An autofocus unit needs a plate to support the free ends of its two guide rods and its lead screw. Coordinates are x, y from the optical axis, in mm.

The rods are 1.5 thick at (0, 12) and (0, −12). The lead screw ends in a 1.0 journal, 1.1 long, at (−6.5, 12). Three posts, at radius 16 and 60, 180 and 300 degrees, take M1.4 screws.

The moving lens cell has a hub of radius 8.8 that passes through the plate, and a shoulder of radius 9.1, with arms out to both rods, that must stop against it. The motor can press there with at most 2.5 N. With the unit at its rearmost, a flat cable, 6.5 wide, passes at a slant: its middle runs from (18.8, 5), 1.2 off the plate on the lens cell's side, to (13.5, 0), 2.5 off it on the other. The whole unit enters a bore of radius 19.5.

It works in grease and must not reflect light. One per lens, 30,000 a year.

All the features lie in one plane, so this is a flat blanking: 0.8 mm DC01 steel, pierced and blanked in one stroke, tumbled to remove burrs and blackened against reflections. The 2.5 N from the motor is slight for steel of that thickness.

The central hole has a 9 mm radius. It passes the hub with 0.2 mm to spare and catches the shoulder and its arms, so the plate is also the end stop. The outer radius of 18.3 mm clears the bore by 1.2 mm.

A gap 14 mm wide, open on the +x side, lets the cable through and turns the ring into a C. Its corners are rounded by 1 mm. Taken as straight, the cable's middle is 5 × 3.3 / 4.5 = 3.67 mm off the gap's centre line where it enters the plate, and its edge 3.67 + 3.25 = 6.92 mm, just inside the gap's 7 mm.

Rod and screw holes are all 1.6 mm, which gives the rods 0.05 mm a side. The journal runs in a 1.2 mm hole. The narrowest web, outside the post screws, is 1.5 mm, nearly twice the thickness, so the die can pierce it cleanly.

The model, in CadQuery:

```python
"""Rod plate."""

from math import cos, radians, sin
import cadquery as cq

THIRDS = (0, 120, 240)
ROD_Y = 12
LEAD_AT = (-6.5, 12)
PLATE_T = 0.8
PLATE_R = (9, 18.3)
PLATE_SCREW_R = 16
PLATE_SCREW_ANGLES = [60 + a for a in THIRDS]


def polar(r, angle):
    return (r * cos(radians(angle)), r * sin(radians(angle)))


plate = (
    cq.Workplane("XY")
    .circle(PLATE_R[1])
    .circle(PLATE_R[0])
    .extrude(PLATE_T)
    .cut(cq.Workplane("XY").box(20, 14, PLATE_T, centered=(False, True, False)))  # room for the flex cable
    .edges("|Z")
    .fillet(1)
    .faces(">Z")
    .workplane(origin=(0, 0, 0))
    .pushPoints([(0, ROD_Y), (0, -ROD_Y), *[polar(PLATE_SCREW_R, a) for a in PLATE_SCREW_ANGLES]])
    .hole(2 * 0.8)
    .faces(">Z")
    .workplane(origin=(0, 0, 0))
    .pushPoints([LEAD_AT])
    .hole(2 * 0.6)
)

result = plate
```
